- This is the right-hand top member of a welded roller table. A gantry's rail seat is welded along its outer face.
- Datum: bed front face (y), bed centre (x), floor (z). It runs from y = 80 to 3,720 between two end members. Top at z = 735; leg tops at 615, 80 wide about x = 785, with 1,080 clear between legs.
- Roller brackets: M6 at x = 790, 32 either side of y = 240, 520, 760, 1000, 1250, 1610, 1970, 2210, 2450, 2690, 2930, 3170.
- Edge stops: M6 at x = 766, 10 either side of y = 380, 640, 880, 1125, 1430, 2090, 2330, 2570, 2810, 3050. Each screw may be pulled with 630 N.
- Rail load 2,000 N anywhere; sag 0.1 at most.
- 40 needed yearly, for indoor use.

Sag decides the section. Between legs, S235 tube of 80 x 120 x 6 has a second moment of 4.17 x 10⁶ mm⁴, so 2,000 N at mid-span gives 0.06 mm against the 0.1 allowed. The 120 height fills the space from leg top to table top, and the 80 width matches the legs.

The tube is sawn to 3,640 and welded in.

All 44 screws enter the top wall: 24 for the roller brackets, in a row 5 mm outside the tube's centre line, and 20 for the stops, 19 mm inside it. A 6 mm wall gives an M6 thread a full diameter of engagement, ample for 630 N, so no inserts or nuts are needed. The holes are drilled and tapped after welding, because weld shrinkage would otherwise shift the roller pitch.

CAD program (FreeCAD, mm):

```python
"""Right beam. Origin: the middle of the tube, at x = 785, y = 1,900, z = 675 from the bed's datum."""

import FreeCAD as App
import Part
from FreeCAD import Vector

NZ = Vector(0, 0, -1)
SIDES = (-1, 1)  # toward the front, toward the rear
BED_W = 1650
BED_L = 3800
BED_TUBE = (80, 120, 6, 9)
OUTER, INNER, MID = BED_W / 2, BED_W / 2 - BED_TUBE[0], BED_L / 2
SIDE_X = (OUTER + INNER) / 2
ROLLER_Y = [240, 520, 760, 1000, 1250, 1610, 1970, 2210, 2450, 2690, 2930, 3170]
ROLLER_FOOT = (790, 32)
STOP_Y = [380, 640, 880, 1125, 1430, 2090, 2330, 2570, 2810, 3050]
FENCE_X = 790
STOP_HOLES = [(-24, -10), (-24, 10)]


def pegs(points, way, d, length):
    """A cylinder from each point along way."""
    return [Part.makeCylinder(d / 2, length, Vector(*p), way) for p in points]


def rounded_bar(w, h, r, length):
    """A solid bar along y, centred on the origin, with its long edges rounded."""
    bar = Part.makeBox(w, length, h, Vector(-w / 2, -length / 2, -h / 2))
    return bar.makeFillet(r, [e for e in bar.Edges if e.BoundBox.YLength > length / 2])


def tube(section, length):
    """A hollow section along y, centred on the origin."""
    w, h, wall, r = section
    return rounded_bar(w, h, r, length).cut(rounded_bar(w - 2 * wall, h - 2 * wall, r - wall, length))


def make_left_beam():
    beam = tube(BED_TUBE, BED_L - 2 * BED_TUBE[0])
    points = [(SIDE_X - ROLLER_FOOT[0], y - MID + s * ROLLER_FOOT[1], BED_TUBE[1] / 2) for y in ROLLER_Y for s in SIDES]
    return beam.cut(pegs(points, NZ, 6, BED_TUBE[2]))


beam = make_left_beam().mirror(Vector(0, 0, 0), Vector(1, 0, 0))
points = [(FENCE_X - SIDE_X + u, y - MID + v, BED_TUBE[1] / 2) for y in STOP_Y for u, v in STOP_HOLES]

result = beam.cut(pegs(points, NZ, 6, BED_TUBE[2]))
Part.show(result)
```
